On a motor shaft 7.98 mm across, with a keyway 3 mm wide and 1.8 mm deep, this part turns with the shaft and pushes a loose tooth that in turn drives a cord bobbin. Measured from the shaft's axis, the tooth has radial flanks and reaches from 8.8 to 11.4 mm, while a lug in the bobbin begins at 10.2 mm and must pass over the part untouched; the axial room is 3.8 mm. It carries 2.4 N m at peak, and 4.8 N m if one cord of a pair takes everything, is caught repeatedly at up to 300 rpm, and forty are needed a year.

The torque has to leave the shaft through a keyway only 1.8 mm deep, and that settles the material. A tongue made in one with the ring bears on about 1.4 mm of keyway depth at a radius near 3 mm. At 4.8 N m that is 1,590 N on 1.4 x 3.5 mm, or about 320 MPa. I mill the dog from 42CrMo4 and harden it.

With the tongue in one piece there is no loose key to fit. It is 2.9 mm wide and has a round relief of 1.05 mm radius on each side of its root, in place of sharp corners. Outside the reliefs 2.4 mm of ring remain.

The hub is 16 mm across and passes inside the tooth. One finger, 14° wide, reaches a radius of 10 mm: it catches 1.2 mm of the tooth and clears the lug by 0.2 mm. Fillets of 0.8 mm join finger to hub. At 3.5 mm thick the dog keeps 0.3 mm of axial play. It is flat, and symmetrical about the middle of finger and tongue, so it drives either way and can go on the shaft with either face first.

The model, in FreeCAD:

```python
"""Dog. Finger and tongue toward +x."""

import math
import FreeCAD as App
import Part
from FreeCAD import Vector

SHAFT_D = 7.98
KEYWAY_W = 3
KEYWAY_DEEP = 1.8
DOG_T, DOG_BORE, DOG_HUB, DOG_R, DOG_ANGLE, DOG_PLAY, DOG_CORNER = 3.5, 8.05, 16, 10, 14, 0.1, 0.8
RELIEF_R, RELIEF_X = 1.05, (2.8, 3.8)  # beside the tongue; they leave 2.4 of ring


def sin(degrees):
    return math.sin(math.radians(degrees))


def cos(degrees):
    return math.cos(math.radians(degrees))


def polar(radius, degrees):
    return Vector(radius * cos(degrees), radius * sin(degrees), 0)


def wedge(angle):
    """A sector about +x."""
    sector = Part.makeCylinder(DOG_R, DOG_T, Vector(0, 0, 0), Vector(0, 0, 1), angle)
    return sector.rotated(Vector(0, 0, 0), Vector(0, 0, 1), -angle / 2)


def dog_outline(corner):
    outline = Part.makeCylinder(DOG_HUB / 2, DOG_T).fuse(wedge(DOG_ANGLE)).removeSplitter()
    corners = [
        e for e in outline.Edges
        if e.BoundBox.ZLength > DOG_T / 2 and 0 < e.CenterOfMass.x < DOG_HUB / 2 - 0.01
    ]
    return outline.makeFillet(corner, corners)


tongue, tip = KEYWAY_W - DOG_PLAY, SHAFT_D / 2 - KEYWAY_DEEP + DOG_PLAY


def bore_end(side):
    """Where the bore runs into the relief."""
    x, y, r = RELIEF_X[0], tongue / 2 + RELIEF_R, DOG_BORE / 2
    d = math.hypot(x, y)
    angle = math.atan2(y, x) + math.acos((r**2 + d**2 - RELIEF_R**2) / (2 * r * d))
    return polar(r, side * math.degrees(angle))


def relief(side):
    """Edges from the bore, round the relief and along the tongue to its tip."""
    x0, x1 = RELIEF_X
    inner, middle, outer = [side * (tongue / 2 + k * RELIEF_R) for k in (0, 1, 2)]
    center = Vector(x0, middle, 0)
    start = bore_end(side)
    top = Vector(x0, outer, 0)
    halfway = center + ((start + top) * 0.5 - center).normalize() * RELIEF_R
    return [
        Part.Arc(start, halfway, top).toShape(),
        Part.LineSegment(top, Vector(x1, outer, 0)).toShape(),
        Part.Arc(Vector(x1, outer, 0), Vector(x1 + RELIEF_R, middle, 0), Vector(x1, inner, 0)).toShape(),
        Part.LineSegment(Vector(x1, inner, 0), Vector(tip, inner, 0)).toShape(),
    ]


bore = Part.Arc(bore_end(-1), Vector(-DOG_BORE / 2, 0, 0), bore_end(1)).toShape()
tongue_tip = Part.LineSegment(Vector(tip, tongue / 2, 0), Vector(tip, -tongue / 2, 0)).toShape()
# reliefs at the tongue's root
profile = Part.Wire([bore] + relief(1) + [tongue_tip] + relief(-1)[::-1])
opening = Part.Face(profile).extrude(Vector(0, 0, DOG_T))

dog = dog_outline(DOG_CORNER).cut(opening)

result = dog
Part.show(result)
```
